- Core of an overload coupling: takes up to 370 Nm from a plain 49.21 mm motor shaft and gives it to 24 balls, twelve driving each way. Keep it light. 800 a year.
- Heights run from the shaft's entry; total room 73 mm.
- 0–24: a collar, bore 62, squeezes the body onto the shaft. Its 4 mm radial pin must stay loose, at height 12 and 20°.
- From 24: nut, M70 × 2; its far face must stop at 40.85.
- Washer, bore 85, at 41–44.
- Drive balls: 8 mm, circle 102, centres at 48, sinking 2. Of 33 even places, 0, 1, 6, 9, 16, 17, 18, 24 and 28 are empty.
- A ring, bore 114.6, slides on the body above 44. Driven flange's face: 50.
- 38 bearing balls, 6 mm, circle 76.02, height 52.63, pressing at 45°.
- Bearing ring, bore 70, at 62.8–66.8, under a 1.5 mm snap ring (groove 68.2 × 1.6) carrying 5.6 kN.

Weight points to aluminium, and the ball loads to a strong grade, so I turn the body from 7075-T6 bar and hard anodise it.

Each driving ball pushes with 370 / (0.051 × 12) = 605 N. The rim that holds the balls is 5.1 mm thick and 114.4 mm across, which leaves 2.2 mm outside the holes and 1.6 mm between neighbours. I cut the holes at 8.07 mm to leave room for the coat.

The sleeve must close on the shaft, so two passes of a 100 mm saw make four slots. The saw's curve takes them 30 mm deep at the bore but under 26 mm at the outside, past the collar yet clear of the thread. The pin's hole is 4.2 mm, so it doesn't hold the sleeve open.

An 84 mm shoulder stops the nut and passes inside the washer. Below it, a 4 mm undercut lets the threading tool run out. The 3.1 mm root radius of the nose is the bearing balls' track. The snap ring's groove carries about 30 MPa.

CAD program (FreeCAD, mm):

```python
"""Body."""

import math

import FreeCAD as App
import Part
from FreeCAD import Vector

BODY_BORE = 49.21  # H7, for a 1-15/16 in shaft
EDGE = 0.5  # chamfer of turned edges
LEAD = 1  # chamfer of the nose
COLLAR_H = 24
COLLAR_SCREW_Z = 12
PIN_ANGLE, PIN_CLEAR = 20, 4.2  # it is tight in the collar and free in the sleeve, so the clamp can close
BALL_CIRCLE = 102
BALL_HOLE = 8.07
PLACES, EMPTY_PLACES = 33, (0, 1, 6, 9, 16, 17, 18, 24, 28)  # each twelve balls are balanced
BALL_ANGLES = [360 / PLACES * k for k in range(PLACES) if k not in EMPTY_PLACES]
ROW_BALL = 6
TRACK_R = 3.1
TRACK_SHIFT = (TRACK_R - ROW_BALL / 2) * math.cos(math.radians(45))  # from a ball's centre to its track's, both ways
TRACK_WALL = TRACK_R - TRACK_SHIFT  # from a ball's centre to the faces that a track runs into
NOSE_D = 70
NOSE_PLAY = 0.04
RIM_D, RIM_Z, RIM_TOP = 114.4, 44.5, 49.6  # the body's rim with the ball holes
UPPER_ROW_Z = 61.3
RACE_H = 4
RACE_TRACK = 1.5
RACE_Z = UPPER_ROW_Z + TRACK_WALL - RACE_TRACK
CLIP_GROOVE = 68.2
CLIP_SLOT = 1.6
CLIP_T = 1.5
CLIP_Z = RACE_Z + RACE_H
NUT_H = 11
THREAD_D = 70
NUT_OUT, NUT_IN = 0.6, 0.75  # the nut's travel from its setting to its stops, toward the collar and away from it
NUT_SPIGOT_H = 4.5  # on the nut's far side; its end meets the stop
NUT_Z = COLLAR_H + NUT_OUT
BODY_H, SLEEVE_D, SLEEVE_PLAY, SLEEVE_ROOT = 72, 62, 0.04, 0.8
SLOTS, SLOT_W, SLOT_L, SLOT_SAW = 4, 2, 30, 100  # the slots run on past the collar, so the fingers can close
SLOT_SAW_Z = SLOT_L - math.sqrt(SLOT_SAW**2 - BODY_BORE**2) / 2
STOP_D, STOP_Z = 84, NUT_Z + NUT_H + NUT_SPIGOT_H + NUT_IN  # the nut's inner stop
UNDERCUT_D, UNDERCUT_W = 67, 4


def polar(radius, angle):
    return radius * math.cos(math.radians(angle)), radius * math.sin(math.radians(angle))


def ball_circle():
    """The detent's places."""
    return [polar(BALL_CIRCLE / 2, a) for a in BALL_ANGLES]


def lines(*points):
    return Part.makePolygon([Vector(r, 0, z) for r, z in points]).Edges


def arc(r, z, radius, start, end):
    """An arc about (r, z), from one angle to another."""
    points = []
    for angle in (start, (start + end) / 2, end):
        dr, dz = polar(radius, angle)
        points.append(Vector(r + dr, 0, z + dz))
    return Part.Arc(*points).toShape()


def body_section():
    bore, sleeve, thread, nose = BODY_BORE / 2, (SLEEVE_D - SLEEVE_PLAY) / 2, THREAD_D / 2, (NOSE_D - NOSE_PLAY) / 2
    undercut, clip_top = UNDERCUT_D / 2, CLIP_Z + CLIP_T
    edges = lines(
        (bore + EDGE, 0),
        (sleeve - EDGE, 0),
        (sleeve, EDGE),
        (sleeve, COLLAR_H - SLEEVE_ROOT),
    )
    edges.append(arc(sleeve + SLEEVE_ROOT, COLLAR_H - SLEEVE_ROOT, SLEEVE_ROOT, 180, 90))
    edges += lines(
        (sleeve + SLEEVE_ROOT, COLLAR_H),
        # thread and undercut
        (undercut, COLLAR_H),
        (thread, COLLAR_H + thread - undercut),
        (thread, STOP_Z - UNDERCUT_W),
        (undercut, STOP_Z - UNDERCUT_W),
        (undercut, STOP_Z),
        # stop and rim
        (STOP_D / 2, STOP_Z),
        (STOP_D / 2, RIM_Z),
        (RIM_D / 2 - EDGE, RIM_Z),
        (RIM_D / 2, RIM_Z + EDGE),
        (RIM_D / 2, RIM_TOP - EDGE),
        (RIM_D / 2 - EDGE, RIM_TOP),
        (nose + TRACK_R, RIM_TOP),
    )
    edges.append(arc(nose + TRACK_R, RIM_TOP + TRACK_R, TRACK_R, 270, 180))
    edges += lines(
        (nose, RIM_TOP + TRACK_R),
        # nose with the clip's groove
        (nose, clip_top - CLIP_SLOT),
        (CLIP_GROOVE / 2, clip_top - CLIP_SLOT),
        (CLIP_GROOVE / 2, clip_top),
        (nose, clip_top),
        (nose, BODY_H - LEAD),
        (nose - LEAD, BODY_H),
        (bore + EDGE, BODY_H),
        (bore, BODY_H - EDGE),
        (bore, EDGE),
        (bore + EDGE, 0),
    )
    return Part.Face(Part.Wire(edges))


body = body_section().revolve(Vector(0, 0, 0), Vector(0, 0, 1), 360)

ball_holes = [Part.makeCylinder(BALL_HOLE / 2, RIM_TOP - RIM_Z, Vector(x, y, RIM_Z)) for x, y in ball_circle()]
body = body.cut(ball_holes)

saw = Part.makeCylinder(SLOT_SAW / 2, SLOT_W, Vector(0, -SLOT_W / 2, SLOT_SAW_Z), Vector(0, 1, 0))
for k in range(SLOTS // 2):
    body = body.cut(saw.rotated(Vector(0, 0, 0), Vector(0, 0, 1), 360 / SLOTS * k))

pin_hole = Part.makeCylinder(
    PIN_CLEAR / 2, SLEEVE_D / 2, Vector(0, 0, COLLAR_SCREW_Z), Vector(*polar(1, PIN_ANGLE), 0)
)
body = body.cut(pin_hole)

result = body
Part.show(result)
```
